Under each work table of a welding cell three pneumatic units need a mounting: a valve block (foot 70 × 124 mm, 0.9 kg), a safety exhaust valve (56 × 100 mm, 0.7 kg) and an argon valve (26 × 66 mm, 0.14 kg). Each stands upright on two M5 × 10 screws, one above the other, 110, 86 and 52 mm apart, through a foot 5 mm thick. Our fitters change them from the front and can't get a spanner behind.

The mounting hangs on a horizontal rail, 80 mm high, by two M6 threaded inserts. Take the point midway between them as datum: they are 110 mm to each side, at the rail's mid-height. The table is 40 mm above, posts stand 220 mm to each side, and the lower frame begins 485 mm below. Leave room for 10 mm hoses between the units. Fume and dust; 48 a year.

One flat plate, 300 × 440 mm, carries all three units and goes in or out on two screws. It starts 25 mm above the inserts and ends 415 mm below, inside the room on every side.

The thickness comes from the threads. With no access behind, the M5 holes are tapped in the plate; 4.76 mm gives about six turns, and a 10 mm screw through a 5 mm foot just fills them. The plate weighs 4.9 kg and the units 1.7, so each M6 screw carries some 33 N.

The valve block, which most hoses reach, sits on the centre line 230 mm down. The exhaust valve is above it to the right, the argon valve below it to the left. The stagger leaves 28 mm of height between the exhaust valve and the block for hose bends. Mild steel, laser cut, tapped in a jig and painted.

The part in CadQuery (millimetres):

```python
"""Valve panel."""

import cadquery as cq

GAUGE_7 = 4.76
PANEL_SCREWS = (-110, 110)
CLEAR = {3: 3.4, 4: 4.5, 5: 5.5, 6: 6.6, 8: 9, 10: 11, 12: 13.5, 14: 15.5, 16: 18}


def grid(w, h):
    return sorted({(i * w / 2 + 0.0, j * h / 2 + 0.0) for i in (-1, 1) for j in (-1, 1)})


def around(at, spots):
    return [(at[0] + x, at[1] + y) for x, y in spots]


VALVE_SCREWS = grid(0, 110)
PANEL, PANEL_VALVE = (300, 440), (0, -230)
PANEL_UNITS = {"Dump valve": (105, -90, 56, 70, 72), "Purge valve": (-105, -340, 26, 36, 48)}  # x, y, width, height, depth


def panel_valve_screws(name):
    return grid(0, PANEL_UNITS[name][3] + 16)


panel = (
    cq.Workplane("XY", origin=(0, 25 - PANEL[1] / 2, 0))
    .box(*PANEL, GAUGE_7, centered=(True, True, False))
    .edges("|Z")
    .fillet(6)
    .faces(">Z")
    .workplane(origin=(0, 0, GAUGE_7))
    .pushPoints([(x, 0) for x in PANEL_SCREWS])
    .hole(CLEAR[6])
    .pushPoints(around(PANEL_VALVE, VALVE_SCREWS))
    .hole(5)
)
for name, place in PANEL_UNITS.items():
    panel = panel.pushPoints(around(place, panel_valve_screws(name))).hole(5)

result = panel
```
